Above the right rear wheels of a load carrier, the side below the deck is open to thrown mud. This panel closes it.

Positions are sideways from the vehicle's centre plane, forward of the rear axle, and above the ground:

- A deck tube runs lengthwise overhead, from 517 to 543 mm sideways, its underside at 910 mm. It has M6 threads from below at 530 mm sideways, and −100, 385 and 870 mm forward.
- The next panel forward starts at 931 mm. Its outer face leans inward toward the bottom by 26° and passes 515 mm sideways at 910 mm height. The two should look like one surface, with a narrow seam.
- The tyres rise to 769 mm at full bump. Keep 25 mm clear.
- Load: mud, spray and brush only.
- One per vehicle, 30 a year.

With only mud to stop, 2 mm aluminium 5052-H32 is enough. It is laser-cut and folded once: a leaning face, and a flange along the top that lies under the deck tube. The flange takes the three screws from below, through 7 mm holes, and also stiffens the long sheet.

The face leans at the same 26° as its neighbour and stops 2 mm short of it. Its lower edge is straight, at 796 mm, which leaves 27 mm over the tyres at full bump. The panel is about 1,160 mm long and stands only 114 mm high, so its free lower edge hangs no more than about 125 mm from the fold. The rear edge slopes back by 50 mm toward the bottom.

The router breaks its open edges, because the panel is too long to tumble, and it is then powder coated.

CAD program (FreeCAD, mm):

```python
"""Right tail panel."""

import math
import FreeCAD as App
import Part
from FreeCAD import Vector

X, Y, Z = Vector(1, 0, 0), Vector(0, 1, 0), Vector(0, 0, 1)
KEEL_Z1 = 290
SPAR_Z1 = 910
SILL_X = 185
STRINGER_X = 530
PANEL_T = 2
PANEL_X0, PANEL_X1 = SILL_X + 20 + PANEL_T, STRINGER_X - 15  # at the sill's top and under the deck
ARCH_Z = 796  # over the tandem, which clears it by 25 or more at full bump and lock
PANEL_EDGE = [(-180, SPAR_Z1), (-230, ARCH_Z)]


def panel_x(z):
    return PANEL_X0 + (PANEL_X1 - PANEL_X0) * (z - KEEL_Z1) / (SPAR_Z1 - KEEL_Z1)


def flat(y, z):
    return Vector(panel_x(z), y, z)


def sheet(points, way):
    return Part.Face(Part.makePolygon(points + points[:1])).extrude(way)


PANEL_SEAMS, SEAM_GAP = (930, 2010), 2  # each side is three panels
PANEL_TOP_FIX = [Vector(STRINGER_X, y, SPAR_Z1) for y in (-100, 385, 870)]
BEND_R = PANEL_T + 1

front = PANEL_SEAMS[0] - SEAM_GAP / 2
rear = flat(PANEL_EDGE[0][0], SPAR_Z1 - PANEL_T)
low = flat(*PANEL_EDGE[1])

# The web leans outwards; its outer face and the flange's underside meet at rear
up = (flat(0, SPAR_Z1) - flat(0, ARCH_Z)).normalize()
normal = Vector(up.z, 0, -up.x)
angle = math.degrees(normal.getAngle(Vector(0, 0, -1)))
back = BEND_R * math.tan(math.radians(angle / 2))  # from the corner to where the bend starts

# Web
web_z = rear.z - up.z * back
web_y = rear.y + (low.y - rear.y) * (rear.z - web_z) / (rear.z - low.z)
web = sheet([flat(web_y, web_z), low, flat(front, ARCH_Z), flat(front, web_z)], normal * -PANEL_T)

# Top flange, with its rear end cut back by 15
flange_x0, flange_x1 = rear.x + back, STRINGER_X + 14
flange_y = rear.y + 15 * back / (flange_x1 - rear.x)
flange = sheet([
    Vector(flange_x0, flange_y, rear.z),
    Vector(flange_x0, front, rear.z),
    Vector(flange_x1, front, rear.z),
    Vector(flange_x1, rear.y + 15, rear.z),
], Z * PANEL_T)

# Bend
p, q = flat(flange_y, web_z), flat(front, web_z)
inside = normal * PANEL_T
section = Part.Face(Part.makePolygon([p, q, q - inside, p - inside, p]))
bend = section.revolve(p + normal * BEND_R, Y, angle)

panel = web.multiFuse([bend, flange]).removeSplitter()

holes = [Part.makeCylinder(7 / 2, PANEL_T + 2, p - Z * (PANEL_T + 1), Z) for p in PANEL_TOP_FIX]
result = panel.cut(holes)
Part.show(result)
```
